This is the long middle piece of a telescopic drive shaft. At one end it joins a fork and at the other a splined sleeve, permanently and grease-tight. Each has a spigot 24.8 mm across and 7 mm long; the shoulders behind the spigots are 30 mm across and must end up 174 mm apart.

A splined bar, 20 mm over its teeth, slides inside through the sleeve and comes no nearer than 110 mm to the fork's shoulder. The torque is 27.5 N m at most, reversing, at 330 rpm. The outside sees mud and stones. Four shafts go into each of 1,000 kits, so 4,000 a year.

Stock tube of 30 x 2.5 does this with two saw cuts. Its 25 mm bore fits the spigots with 0.2 mm to spare and clears the sliding bar by 2.5 mm all round. Its outside is flush with the shoulders, so a weld can run round each joint and seal the grease in.

Torsion hardly matters: the section modulus is π(30⁴ - 25⁴) / (16 x 30) = 2,745 mm³, so 27.5 N m makes 10 MPa. The wall is there for the weld and for knocks from stones. S355 welds without preheating. The ends are cut square at 174 mm, because they set the distance between the shoulders.

The model, in CadQuery:

```python
"""Cardan tube."""

import cadquery as cq

TUBE_D = 30
TUBE_WALL = 2.5
TUBE_BORE = TUBE_D - 2 * TUBE_WALL
TUBE_L = 174

result = cq.Workplane("XY").circle(TUBE_D / 2).circle(TUBE_BORE / 2).extrude(TUBE_L)
```
